Needed: the piece that joins two hinged blades to a small drone motor. Heights are from the motor's top face, positions from its shaft.

- Motor top: 18 mm across, with a 2 mm shaft stub 3 mm high and two M1.6 threads 12 mm apart, 1.9 mm deep. Screws are M1.6 x 3 with heads 3.2 mm across.
- Each blade has an eye 5.4 mm across and 2.35 mm thick, and reaches 58.6 mm from its pivot. Tips must stay within 66 mm of the shaft.
- Each blade turns on a 1.6 mm steel pin, 6.2 mm long under its head, pressed in from above. Blades must swing freely in the plane of rotation.
- Up to 14,000 rpm. A blade weighs about 1 g, centred 30 mm from the shaft.
- A user changes the whole propeller with a screwdriver.
- 400,000 a year.

Each blade pulls outward with 0.001 x 0.030 x 1,466² = 65 N, so its pin is held on both sides: by a foot 2.2 mm thick below and a bridge 1.7 mm thick above. The bridge takes about half: 32 / (1.6 x 1.7) = 12 MPa of bearing stress, which suits glass-filled nylon.

The pivots stand 5.2 mm from the shaft, which puts the tips at about 64 mm. Further in, the eyes would cut into the core between them, which is 4.4 mm wide and also holds the shaft's bore. The slots are 2.5 mm high and leave the eye 0.15 mm of play.

The foot widens crosswise to take the screws clear of the bridge. Counterbores of 3.8 mm leave 1.3 mm under each head, so a 3 mm screw gets 1.7 mm of thread. The mould opens along the shaft, and two slides form the blade slots.

The part in CadQuery (millimetres):

```python
"""Propeller hub."""

import math
import cadquery as cq

DRAFT = 1.0
FINE_DRAFT = 0.6
SHAFT_D = 2.0
HUB_SCREWS = 12.0
HUB_SEAT, HUB_SLOT, HUB_HIGH, HUB_LONG, HUB_WIDE = 1.3, (2.2, 4.7), 6.4, 16.2, 5.8
HUB_COUNTERBORE = 3.8  # for the head of an M1.6 pan head screw, 3.2 across
BLADE_PIVOT, BLADE_PIN, BLADE_EYE = 5.2, (1.6, 6.2, 2.9, 0.7), (5.4, 2.35)


def tan(angle):
    return math.tan(math.radians(angle))


def peg(at, root, tip, d, lean=FINE_DRAFT):
    """A round boss or cored hole along z, d across at its tip and wider toward its root."""
    high = abs(tip - root)
    cone = cq.Solid.makeCone(
        d / 2 + high * tan(lean), d / 2, high, cq.Vector(*at, root), cq.Vector(0, 0, tip - root)
    )
    return cq.Workplane(obj=cone)


def hub_slot(side, reach=10, half=9):
    start = BLADE_PIVOT - BLADE_EYE[0] / 2 - 0.3
    return (
        cq.Workplane("XY", origin=(0, 0, HUB_SLOT[0]))
        .center(side * (start + reach) / 2, 0)
        .rect(reach - start, 2 * half)
        .extrude(HUB_SLOT[1] - HUB_SLOT[0])
    )


x, y = HUB_LONG / 2, HUB_SCREWS / 2 + 2.6
points = [
    (x, -2.9), (x, 2.9), (3.9, 3.6), (2.5, y), (-2.5, y), (-3.9, 3.6),
    (-x, 2.9), (-x, -2.9), (-3.9, -3.6), (-2.5, -y), (2.5, -y), (3.9, -3.6),
]
foot = cq.Sketch().polygon(points + points[:1]).vertices().fillet(2.4)
bridge = (
    cq.Workplane("XY", origin=(0, 0, HUB_SLOT[0]))
    .slot2D(HUB_LONG - 0.2, HUB_WIDE)
    .extrude(HUB_HIGH - HUB_SLOT[0], taper=DRAFT)
)
hub = cq.Workplane("XY").placeSketch(foot).extrude(HUB_SLOT[0], taper=2).union(bridge)
for s in (1, -1):
    hub = hub.cut(hub_slot(s))

screws = [(0, s * HUB_SCREWS / 2) for s in (1, -1)]
for p in screws:
    hub = hub.cut(peg(p, HUB_SLOT[0] + 0.1, HUB_SEAT, HUB_COUNTERBORE))
    hub = hub.cut(peg(p, 2, -1, 1.8, 0.1))
hub = hub.cut(peg((0, 0), -1, HUB_HIGH + 1, SHAFT_D + 0.05, 0.1))

pins = (
    cq.Workplane("XY")
    .pushPoints([(s * BLADE_PIVOT, 0) for s in (1, -1)])
    .circle(BLADE_PIN[0] / 2 - 0.01)
    .extrude(10, both=True)
)
hub = hub.cut(pins)

result = hub
```
